- Closes the open slot along the top of each side of a benchtop glue robot, so that drips and dirt do not collect there.
- Slot, measured from the side's top face and the slot's centre line: mouth 9 mm wide and 2 mm deep; below it a chamber 13 mm wide, down to 6 mm, with 0.5 mm corner radii.
- The slot is 488 mm long. It is open at the rear during assembly, then closed at both ends by panels.
- It must lie flush with the top face and not lift out when wiped.
- Load: a finger or a cloth. Indoor use, with glue drips and alcohol.
- Fitted by hand, and removable from the rear.
- 800 a year.

The section is constant and nothing needs a hole, so this is a PVC profile cut to length. At 800 pieces, about 390 m a year, a simple die is reasonable.

The body is 8.5 mm wide in the 9 mm mouth. Two wings make it 12.2 mm wide below. Their tops lie 2.5 mm down, 0.5 mm under the slot's lips, so the strip can rise by that much but cannot be pulled out. Its legs reach 6 mm down to the slot's floor and hold the top flush under a finger.

The underside is hollow, 5.7 mm wide. This leaves top, legs and wings all 1.4 mm thick, which helps the profile cool evenly and stay straight. Cut to 487.6 mm, it has 0.4 mm of end play between the panels.

The play of 0.5 mm, under the lips and across the mouth, lets the strip be slid in by hand. The extruded slot can vary by about 0.15 mm and the PVC by about 0.2 mm, 0.35 mm together, so both places keep 0.15 mm of play at worst. With only 0.1 mm under the lips and 0.2 mm across the mouth, the strip could be 0.25 mm too high and 0.15 mm too wide, and would jam.

CAD program (CadQuery, mm):

```python
"""Slot strip."""

import cadquery as cq

BASE_REAR = 545
NOSE_REAR = 57
SIDE_L = BASE_REAR - NOSE_REAR
STRIP_W = 9
DECK_L = SIDE_L - 0.4


def bar(y0, y1, z0, z1):
    return (
        cq.Workplane("YZ")
        .center((y0 + y1) / 2, (z0 + z1) / 2)
        .rect(y1 - y0, z1 - z0)
        .extrude(DECK_L / 2, both=True)
    )


strip = (
    bar(0.25 - STRIP_W / 2, STRIP_W / 2 - 0.25, -6, 0)
    .union(bar(-6.1, 6.1, -3.9, -2.5))  # 0.5 under the slot's lips, to slide in by hand
    .cut(bar(1.65 - STRIP_W / 2, STRIP_W / 2 - 1.65, -6, -1.4))
)

result = strip
```
